A laser beam is focused on a thread of liquid 0.02 mm wide. The lens must be aimed and focused while the instrument runs, and this part carries it.

Distances are from the liquid, back along the beam.

- Lens: 6 diameter, focal length 50, flat face at 49.3. Beam up to 3 high.
- Near end: a round bore of 10, from 25 to 30.
- Far end: a slot 10 high and 11.2 wide, from 50 to 58.
- At 54 a fine screw (pitch 0.35) pushes from one side and a sprung ball from the other, with 4 to 9 N over a stroke of 0.8. The ball's threaded body (M4, pitch 0.7) is set so that the ball is half pressed in when the tube is central. A set screw locks from above.
- Travel: 1 each way along the beam, 0.5 each way sideways at 54.
- The spot must be settable to 0.01 mm.

The near bore has to act as a pivot, although the part is a straight tube that also slides. So the tube, 9.94 across, touches that bore only with a land 2 mm long. Behind the land a waist of 9.4 runs for 4 mm through the bore's mouth.

Swinging 0.5 at 54 tilts the tube by 0.5 / 27 = 0.0185. Over a 2 mm land that takes up 0.037 of the 0.06 play. A full-width tube, 4 mm deep in the bore, would need 0.074 and jam.

From half its stroke the ball follows the tube for 0.4 each way. For the last 0.1 its body must be turned too, by 0.1 / 0.7 = a seventh of a turn: out when the tube moves toward it, in when the tube moves away.

The tube reaches from 26 to 57, so it stays in both guides over its 1 mm of travel either way. The lens sits on a shoulder 7.7 deep in a 6.1 seat; beyond it the bore is 5, clear of the beam. Twelve degrees of the screw move the lens by 0.35 × 12/360 × 22/27 = 0.01 mm.

It is turned from aluminium 6061, with both bores on one axis, and anodised black.

The part in CadQuery (millimetres):

```python
"""Beam tube. Carries the focusing lens. It slides to focus, and swings sideways about the short land in the near bore.

The far end, 57 from the liquid, lies at z = 0 and the near end at z = -31.
FOCUS_Y and TUBE_ENDS are distances from the liquid, counted negative.
"""

import cadquery as cq

LENS_SEAT = 6.1
APERTURE = 5
BARREL = 10
SLIP = 0.03
FOCUS_Y, TUBE_ENDS, TUBE_WAIST = -49.3, (-57, -26), (2, 6, 9.4)  # back focus 48.9; through its quartz capillary the liquid seems 0.5 nearer


def make_ring(bore, outside, high):
    return cq.Workplane("XY").circle(outside / 2).circle(bore / 2).extrude(high)


(start, end), (land, far, waist) = TUBE_ENDS, TUBE_WAIST
tube = (
    cq.Workplane("XY")
    .circle(BARREL / 2 - SLIP)
    .extrude(start - end)
    .faces(">Z")
    .workplane()
    .cboreHole(APERTURE, LENS_SEAT, FOCUS_Y - start)
    .cut(make_ring(waist, BARREL, far - land).translate((0, 0, start - end + land)))
)

result = tube
```
